Cables pass through the hollow shaft of a reducer in a robot's forearm. The shaft spins at up to 4,700 rpm and must never touch them.

- The shaft's bore is 19 mm.
- The cable bundle is 13.5 mm across. It twists by up to 200° each way and needs all the room it can get.
- At the front the guard is held in a collar with a bore of 17.92 mm, 9 mm long. Behind the collar nothing else supports it.
- From the collar's rear face the guard must reach 78 mm back, and at the front it must stand 4 mm out of the collar.
- A bought plastic bush goes over each end, gripping 4 mm.
- Some grease is present. 800 a year.

Between a 13.5 mm bundle and a 19 mm spinning bore there are 2.75 mm a side for wall and both gaps. I give the wall as little as I can: 0.5 mm, with 18 mm outside and 17 mm inside. That leaves 0.5 mm to the shaft and 1.75 mm round the bundle. A plastic tube stiff enough to stand out 78 mm on its own would need a thicker wall, and take it from the cables.

Drawn stainless tube comes in this size, is straight and doesn't rust, so the part is only sawn to length: 78 + 9 + 4 = 91 mm. The outside is 0.08 mm over the collar's bore. The press fit holds the tube without screws and keeps it in line with the shaft, which the small gap depends on. But drawn tube is commonly sold to ±0.1 mm on its outside, and in a bore of 17.92 mm that gives anything from 0.02 mm of play to 0.18 mm of press. So each batch of tube must be measured first, and its collars bored 0.08 mm under it.

I add no flare or rolled edge. The bushes cover both sawn ends, so the cables don't rub on them.

The part in FreeCAD (millimetres):

```python
"""Roll tube. Keeps the harness off the roll reducer's spinning bore; thin steel, to leave it room to twist.

z runs forward along the tube, from its rear end at z = 32 to its front end at z = 123; the collar's rear face is at z = 110.
"""

import FreeCAD as App
import Part
from FreeCAD import Vector

SIZE_17_FACE = 20
J4_SEAT = 88
J4_HUB_WEB = 7
J4_TUBE, COLLAR_FLANGE = (18, 17, 21, 34, 32), 4  # the tube's outside and bore, the collar's and its flange's diameters, the level of the tube's rear end; the flange's thickness
TUBE_BUSH = (21, 1.5, 4)  # outside, lip, grip


def rod(d, start, end):
    return Part.makeCylinder(d / 2, end - start, Vector(0, 0, start))


J4_OUTPUT = J4_SEAT + SIZE_17_FACE
COLLAR_TOP = J4_OUTPUT + J4_HUB_WEB + COLLAR_FLANGE
ROLL_TUBE_END = COLLAR_TOP + TUBE_BUSH[2]

tube = rod(J4_TUBE[0], J4_TUBE[4], ROLL_TUBE_END)
tube = tube.cut(rod(J4_TUBE[1], J4_TUBE[4], ROLL_TUBE_END))

result = tube
Part.show(result)
```
